- Top plate of a welded floor stand, to which a welding robot is bolted. Origin: plate centre.
- Robot: four feet, 58 mm square, centred at x and y ±158.5; M16 × 45 bolts at ±160, which pass through 28 mm of foot and washer; two 8 mm locating pins, half of 20 mm deep, at (140, 160) and (−140, −160).
- Webs welded underneath: two along x between y 120 and 130 on each side, 358 mm long; two across between x 150 and 160 on each side. They close a box with the floor plate.
- The feet must rest flat, 19 mm above the webs.
- Tipping moment 1.8 kN m; 400 a year.

Welding warps a plate, and a robot bolted to a warped plate is strained. So I start with 20 mm plate, weld first, and then face four seats down to 19 mm. Each seat is 72 mm wide before it runs out at the plate's corner, which leaves 7 mm round a foot on the inner sides.

The plate is 370 mm square, so it ends just inside the feet's outer edges. In the same machining the pin holes are reamed and the M16 threads cut right through. The bolts reach 45 − 28 = 17 mm into them, a little over one diameter, which is enough in S235.

A 180 mm opening in the middle vents the box that the webs enclose. Four 8 mm holes on a 160 mm square hold the laser-cut blank while its edges are broken. They stand between the opening and the webs.

The part in CadQuery (millimetres):

```python
"""Pedestal top."""

import cadquery as cq

LINK_DOWEL = (8, 20)
TOP, TOP_T, TOP_STOCK = 370, 19, 1  # a plate of 20, whose four seats are faced after welding
PLATE = 375
PAD = 58
FLOOR_BOLTS = 320  # 4 M16 on a square

FIXTURE_PITCH, FIXTURE_D = 160, 8
BASE_DOWELS = [(side * (FLOOR_BOLTS / 2 - 20), side * FLOOR_BOLTS / 2) for side in (1, -1)]
thickness = TOP_T + TOP_STOCK

# robot's seats
seats = (
    cq.Workplane("XY")
    .workplane(offset=TOP_T)
    .rarray(PLATE - PAD, PLATE - PAD, 2, 2)
    .rect(PAD + 14, PAD + 14)
    .extrude(TOP_STOCK + 0.2)
    .edges("|Z")
    .fillet(11)
)

# holes for half a dowel
dowels = (
    cq.Workplane("XY")
    .workplane(offset=TOP_T)
    .pushPoints(BASE_DOWELS)
    .circle(LINK_DOWEL[0] / 2)
    .extrude(-LINK_DOWEL[1] / 2)
)

part = (
    cq.Workplane("XY")
    .box(TOP, TOP, thickness, centered=(True, True, False))
    .edges("|Z")
    .fillet(10)
    .cut(seats)
    .cut(dowels)
)

# robot bolts, vent and fixture holes, all through
result = (
    part.faces("<Z")
    .workplane(origin=(0, 0, 0))
    .tag("underside")
    .rarray(FLOOR_BOLTS, FLOOR_BOLTS, 2, 2)
    .hole(16)
    .workplaneFromTagged("underside")
    .hole(180)
    .workplaneFromTagged("underside")
    .rarray(FIXTURE_PITCH, FIXTURE_PITCH, 2, 2)
    .hole(FIXTURE_D)
)
```
